- Outer half of the swinging gear case that carries a floor robot's left wheel. Left is as seen from below: it is the right-hand wheel in the direction of travel.
- Datum: wheel axis and seam plane. Positions are behind/above the axis; "out" is toward the wheel.
- Wheel shaft bush 5 × 8 × 6 mm, 7 to 13 out; a second bush is centred 5.8 inside the seam. Wheel centre 27 out, its hub from 14.5.
- Gear pins, 2 mm, ending 7.3 out: at 4/15 (gear ends 5.2 out) and 18.5/18.9 (1.6 out). Gears are up to 25.7 mm across.
- Swings 11.5° down in a 6.3 mm hole at 50/0, wall face 16 out.
- Spring hook at 42/23.5, 12.7 out, 6.8 N forward.
- Upper stop at 2/31, 3.7 to 8.7 out.
- Lower stop: a saddle 11.4 mm across under the outer bush's boss, 9.2 to 10.7 out, its bottom 5.5 below the dropped wheel axis.
- Fully dropped, it presses a switch lever 74 ahead of the swing axis and 5 above it, which reaches to 6.7 out.
- Three 2.2 mm screws enter from outside: 16/2, −11/18, 42/13.5.
- Worst load: 206 N up at the wheel.
- 60,000 a year.

The overhung wheel decides this half. With 206 N at the wheel, the outer bush carries 206 × 32.8 / 15.8 = 428 N. It sits in a boss 11.1 mm across, which also lands on the lower stop. The bore tapers over its first half to lead the bush in and grips the last 2.9 mm with 0.06 mm of press: 428 / (8 × 2.9) = 18 MPa on the ABS.

The rest is a moulded tray, 8.5 mm deep with 1.5 mm walls, whose outline follows the gears. Two bosses end 0.15 mm from the gears and hold the pins in 2.05 mm bores with wide lead-ins, so both pins find their seats as the case closes.

Everything that acts on the arm is moulded on: a 6 mm trunnion on a thicker neck, a 3.4 mm peg for the spring, a pad under the stop and a finger for the switch. All of them draw straight along the wheel axis, so the tool needs no slides.

The model, in CadQuery:

```python
"""Left outer gear case, left as seen from below.

The origin lies on the wheel axis in the seam plane; y runs up and z out toward the wheel.
It is drawn as the right one, with x running rearward, and mirrored at the end: in the result x runs forward.
"""

import math
import cadquery as cq

THIN = 1.5
DRAFT = 0.8
SMALL_CLEAR = 2.5
SMALL_BOSS = 4.6
BOSS = 6.0
LEVER_PIVOT = (-5.5, -1.0)
MODULE = 0.5
MOTOR_TEETH = 10
WHEEL_TEETH = 48
PINION_TEETH = 12
AXLE_TEETH = 50
WHEEL_W = 3
PINION_W = 5
END_PLAY = 0.15
GEAR_PIN, GEAR_PIN_W = (2, 16), -8.7
FIRST_W = -6.4
SECOND_W = -2.8
AXLE_Y = 35
AXLE_Z = 29.5
CASE_X, CASE_W, NOSE_END_R, GEAR_ROOM_R = 79, 8.5, 15.2, 14.6
TRAIN_ANGLES, PIVOT, TRUNNION_D, ARM_DROP = (75, 15, -48), (50, 0), 6, 11.5  # from the axle
CASE_SCREWS = [(16, 2), (-11, 18), (42, 13.5)]
HORN = (42, 23.5)
STOP_PAD = (2, 31)
SHAFT_D = 5
SHAFT_W = (-10.3, -4.2, 6.8, 14.5, 30.6, 33)
BAY = [(68.2, 3, 1), (116, 3, 1.5), (116, 68, 3), (95, 68), (95, 90.3, 1), (68.2, 90.3, 1)]
PEG_D = 3.4
LIFT_SWITCH_AT, LIFT_FINGER_W, LIFT_LEVER_ANGLE = (75.2, 11, 32.7), 5.2, 2  # the lever faces up, and the dropped arm presses it to this angle


def polar(r, angle, at=(0, 0)):
    return at[0] + r * math.cos(math.radians(angle)), at[1] + r * math.sin(math.radians(angle))


def centres(a, b):
    return MODULE * (a + b) / 2


SECOND = polar(centres(AXLE_TEETH, PINION_TEETH), TRAIN_ANGLES[0])
FIRST = polar(centres(WHEEL_TEETH, PINION_TEETH), TRAIN_ANGLES[1], SECOND)
MOTOR = polar(centres(WHEEL_TEETH, MOTOR_TEETH), TRAIN_ANGLES[2], FIRST)
PIVOT_Y = AXLE_Y + PIVOT[0]


def disc(at, d, z0, z1, angle=DRAFT):
    """A disc at z0 drawn out to z1, narrowing by the draft angle."""
    return cq.Workplane("XY", origin=(at[0], at[1], z0)).circle(d / 2).extrude(z1 - z0, taper=angle)


def belt(circles, inset=0):
    """The outline that runs anticlockwise round circles (x, y, radius); a negative radius is a hollow."""
    circles = [(x, y, r - inset) for x, y, r in circles]
    normals = [
        math.degrees(math.atan2(b[1] - a[1], b[0] - a[0]) - math.acos((a[2] - b[2]) / math.dist(a[:2], b[:2])))
        for a, b in zip(circles, circles[1:] + circles[:1])
    ]
    x, y, r = circles[0]
    wire = cq.Workplane("XY").moveTo(*polar(r, normals[-1], (x, y)))
    for k, (x, y, r) in enumerate(circles):
        sweep = (normals[k] - normals[k - 1]) % 360 - 360 * (r < 0)
        following = circles[(k + 1) % len(circles)]
        wire = wire.threePointArc(
            polar(r, normals[k - 1] + sweep / 2, (x, y)), polar(r, normals[k], (x, y))
        ).lineTo(*polar(following[2], normals[k], following))
    return wire.close()


def case_outline(inset=0):
    return belt(
        [
            (*PIVOT, 4.6),
            (HORN[0], HORN[1] - 1, 4.5),
            (*FIRST, GEAR_ROOM_R),
            (*SECOND, GEAR_ROOM_R),
            (*CASE_SCREWS[1], 4),
            (0, 0, NOSE_END_R),
            (17.5, -6.5, -3),
            (*MOTOR, 13),
        ],
        inset,
    )


def make_outer_case_right():
    floor = CASE_W - 1
    trunnion_w = BAY[4][0] - CASE_X - 0.3

    case = case_outline().extrude(CASE_W, taper=DRAFT)
    case = case.cut(case_outline(THIN).extrude(CASE_W - THIN, taper=DRAFT))
    for at, d in zip(CASE_SCREWS, (SMALL_BOSS, BOSS - 0.2, SMALL_BOSS)):
        case = case.union(disc(at, d, floor, 0, 1.2))

    # Trunnion on which the case swings
    case = (
        case.union(disc(PIVOT, 8.6, floor, trunnion_w, 1.5))
        .union(disc(PIVOT, TRUNNION_D, trunnion_w, trunnion_w + 3, 0))
        .cut(disc(PIVOT, 3, trunnion_w + 4, CASE_W - 0.5, 1.2))
    )

    case = case.union(disc((0, 0), 11.1, floor, SHAFT_W[3] - 0.3, 1))
    for at, level in ((FIRST, FIRST_W), (SECOND, SECOND_W)):
        end = level + WHEEL_W + PINION_W + END_PLAY
        bore = GEAR_PIN[0] + 0.05
        case = (
            case.union(disc(at, 4.3, floor, end, 1.2))
            .cut(disc(at, bore, 0, GEAR_PIN_W + GEAR_PIN[1] + 0.2, 0))
            .cut(disc(at, bore + 1.1, end - 0.05, end + 0.7, 45))  # lead-in for the pin
        )
    case = (
        case.cut(disc((0, 0), 7.94, 0, SHAFT_W[2] + 6.2, 0))
        .cut(disc((0, 0), 8.3, SHAFT_W[2], SHAFT_W[2] + 3.3, 2))  # leads the bush in
        .cut(disc((0, 0), SHAFT_D + 0.8, 0, SHAFT_W[3], 0))
    )
    for at in CASE_SCREWS:
        case = case.cut(disc(at, SMALL_CLEAR + 0.2, -1, CASE_W + 1, 1.2))
    case = case.union(disc(HORN, PEG_D, floor, BAY[4][0] - CASE_X - 0.8, 1.2))  # takes the spring's hook

    # A pad for the upper stop, and a finger that comes down on the lift switch in the last quarter of the drop
    stop = cq.Workplane("XY").moveTo(STOP_PAD[0], STOP_PAD[1] - 1.15).rect(3, 2.3).extrude(CASE_W, taper=0.6)
    x, y, z = LIFT_SWITCH_AT
    under = (
        z - LEVER_PIVOT[1] + 0.3
        + (CASE_X + LIFT_FINGER_W - x - LEVER_PIVOT[0]) * math.tan(math.radians(LIFT_LEVER_ANGLE))
        - AXLE_Z
    )
    finger = (
        cq.Workplane("XY")
        .moveTo(y + 3.2 - PIVOT_Y, under + 1.6)
        .rect(9.6, 3.2)
        .extrude(LIFT_FINGER_W, taper=0.6)
        .rotate((0, 0, 0), (0, 0, 1), -ARM_DROP)
        .translate((*PIVOT, 0))
    )
    return case.union(stop).union(finger)


result = make_outer_case_right().mirror("YZ")
```
